In a changeover switch's snap drive, an 8 mm pin circling the main shaft at 46.5 mm radius turns this part through 86°, from 43° on one side of the line between the axes to 43° on the other. The part sits on a hub 65.5 mm from the shaft, on a seat 4 mm long, 15.96 mm in diameter, with flats 12.96 mm apart across the part's centre line; the pin enters and leaves at one end only, 30° round the shaft from that line, and while it is away a round rim of 24 mm radius on the shaft must bar the part. Past the middle a spring throws it ahead of the pin and about 7° beyond its end, and at rest it may stand 1 to 2.5° toward the pin; a hand's 40 N m puts 40 / 0.0465 = 860 N on it, and 6,000 greased pieces are needed a year.

A pin has to push this part to the middle, let it fly ahead, and still be able to finish the stroke. So the pocket is 27 mm wide near the hub, far more than the 8 mm pin, and its flanks close in from 25 mm outward.

The pin comes and goes through a curved passage that follows its own circle. It has 0.15 mm of room on the outside and 1.3 mm on the inside, because the part can rest a little toward the pin. That clears the pin up to 2.0°; at 2.5° the inner wall stands 0.3 mm in its way, and the pin must push the part back by half a degree, against the spring, as it passes. Beside the passage, a hollow of 24.4 mm radius fits the shaft's rim with 0.4 mm of play, so the rim blocks any real turn. 

It is laser cut from 4 mm C45, which is too weak when soft. If the drive jams just before the end of the stroke, the pin bears where the sloping flank meets the passage, at about 52° to its own path. A hand's 40 N m then puts 860 / cos 52° = 1,400 N there, 24 mm from the horn's narrowest section of 7.1 x 4 mm: 1,400 x 24 / (4 x 7.1² / 6) = 1,000 MPa, and soft C45 yields at about 370 MPa. So after broaching, the whole part must be hardened and tempered to 45 HRC, where it yields at about 1,250 MPa; this also keeps the pin from denting the flanks. The flats in its bore are broached to 13 mm, so it slides onto the hub by hand.

CAD program (build123d, mm):

```python
"""Fork, drawn about the hub's axis: Y is its centre line, and the main shaft lies 43 degrees to the right of Y, as when the pin enters. The pocket is wide, so that the spring can throw the fork ahead of the pin and beyond its end; its flanks close in, so that the pin can finish the stroke."""

from math import cos, dist, radians, sin, tan
from build123d import *

PLAY = 0.2  # a side, on moulded and laser-cut faces
LEVER = 4  # the fork's thickness


def polar(radius, angle, centre=(0, 0)):
    return (centre[0] + radius * cos(radians(angle)), centre[1] + radius * sin(radians(angle)))


PIVOT = (44, -48.5)
PIVOT_DISTANCE = dist((0, 0), PIVOT)
SWING = 43
PIN = 8
SEAT = 16
HUB_FLATS = 13
FORK_THROAT, FORK_POCKET, FORK_KNEE, FORK_APEX = 12.5, 13.5, 25, 41.5  # the pocket's floor and half width; its flanks close in from the knee
FORK_RELIEF = 1.3  # beside the pin's way out: the spring takes up all play, so the fork rests 1 to 2.5 degrees toward the pin
DISC_PIN_RADIUS = 46.5
DISC_RIM = 24


def outline(corners, plane=Plane.XY):
    """A sketch through corners (x, y), or (x, y, radius) where they are rounded."""
    if sum(a[0] * b[1] - b[0] * a[1] for a, b in zip(corners, corners[1:] + corners[:1])) < 0:
        corners = corners[::-1]
    turns = []
    for before, corner, after in zip(corners[-1:] + corners, corners, corners[1:] + corners[:1]):
        point, radius = Vector(corner[:2]), sum(corner[2:])
        back, on = (Vector(before[:2]) - point).normalized(), (Vector(after[:2]) - point).normalized()
        half = radians(back.get_angle(on)) / 2
        crown = point + (back + on).normalized() * (radius / sin(half) - radius) if radius else point
        turns.append([point + back * radius / tan(half), crown, point + on * radius / tan(half)] if radius else [point])
    edges = []
    for turn, following in zip(turns, turns[1:] + turns[:1]):
        if len(turn) > 1:
            edges.append(Edge.make_three_point_arc(*turn))
        if (following[0] - turn[-1]).length > 1e-6:
            edges.append(Edge.make_line(turn[-1], following[0]))
    with BuildSketch(plane) as sketch:
        add(Face(Wire(edges)))
    return sketch.sketch


def flipped(corners, sx=1, sy=-1):
    return [(sx * c[0], sy * c[1], *c[2:]) for c in reversed(corners)]


def flatted(diameter, across, start, end, turn=0, mode=Mode.ADD, at=(0, 0)):
    """A round seat with two driving flats."""
    with BuildSketch(Plane((*at, start))) as sketch:
        Circle(diameter / 2)
        Rectangle(2 * diameter, across, rotation=turn, mode=Mode.INTERSECT)
    extrude(sketch.sketch, amount=end - start, mode=mode)


disc = polar(PIVOT_DISTANCE, 90 - SWING)
flank = [(FORK_POCKET, FORK_THROAT, PIN / 2 + PLAY), (FORK_POCKET, FORK_KNEE, 10)]
with BuildPart() as part:
    with BuildSketch(mode=Mode.PRIVATE) as way_out:
        with Locations(disc):
            Circle(DISC_PIN_RADIUS + PIN / 2 + 0.15)
            Circle(DISC_PIN_RADIUS - PIN / 2 - FORK_RELIEF, mode=Mode.SUBTRACT)
        with Locations((-4, 42)):
            Rectangle(26, 28, mode=Mode.INTERSECT)
    with BuildSketch() as plan:
        add(outline([(-11, -13, 8), (11, -13, 8), (28, 36), (23, 41.5), (-12, 38.5, 3), (-23.5, 21, 8)]))
        add(outline([*flank, (0, FORK_APEX), *flipped(flank, -1, 1)]), mode=Mode.SUBTRACT)
        rounded = set(map(tuple, plan.vertices()))
        add(way_out.sketch, mode=Mode.SUBTRACT)
        with Locations(disc):
            Circle(DISC_RIM + 0.4, mode=Mode.SUBTRACT)
        corners = ShapeList(corner for corner in plan.vertices() if tuple(corner) not in rounded).sort_by_distance((0, 0))
        fillet(corners[2:], 0.8)
        fillet([plan.vertices().sort_by_distance(blend)[0] for blend in corners[:2]], 3)
    extrude(amount=LEVER, dir=(0, 0, 1))
    flatted(SEAT, HUB_FLATS, 0, LEVER, mode=Mode.SUBTRACT)

result = part.part
```
